Loose rollers run in tracks on both sides of a sliding finger, and something must keep them from leaving at its ends. Design that end stop.

It sits on the finger's end face, in a slot 3.4 mm wide and 0.4 mm deep that crosses the full 9.3 mm of the face. An M1.6 screw with a 2.8 mm head holds it at the middle. From that middle, the rollers (2.5 mm across) are centred at ±4.8 mm along the slot. The fixed guide has a 90 degree V groove on each side, whose flanks would meet at ±6.57 mm. The stop slides along inside these grooves and must never touch them.

When the fingers close, only 2.9 mm separates the two slot floors, and that space holds two stops and two screw heads. Loads are slight. Make 16,000 a year.

At 16,000 a year a flat plate should be stamped. Hard 301 strip, 0.6 thick, stays stiff at that thickness and does not rust. Two stops take 1.2 of the 2.9 mm gap, which leaves room for low screw heads.

The plate is 3.3 wide, so it has 0.05 a side in the slot and cannot turn by as much as a degree on its single screw. Its ends are 90 degree points that follow the guide's V, with flanks 0.4 clear. The points are rounded to R0.5 and reach 5.8 from the middle, well past the rollers' centres at 4.8, so each roller meets solid plate.

The hole is 1.7 for the M1.6 screw. The outline is the same end for end and face for face, so it cannot be fitted wrongly.

The model, in OpenSCAD:

```openscad
// Roller stopper.

$fn = 96;

stopper_t = 0.6;
stopper_w = 3.3;
stopper_hole = 1.7;
stopper_r = 0.5;
stopper_tip = 6;  // 0.4 clear of the guide's flanks
eps = 0.01;

// The stopper's outline; its tips reach into the guide's raceways.
module stopper_outline() {
    shoulder = stopper_tip - stopper_w / 2;
    offset(r = stopper_r)
        offset(delta = -stopper_r)
            polygon([
                [stopper_w / 2, shoulder],
                [0, stopper_tip],
                [-stopper_w / 2, shoulder],
                [-stopper_w / 2, -shoulder],
                [0, -stopper_tip],
                [stopper_w / 2, -shoulder]
            ]);
}

difference() {
    linear_extrude(height = stopper_t)
        stopper_outline();
    translate([0, 0, -eps])
        cylinder(h = stopper_t + 2 * eps, d = stopper_hole);
}
```
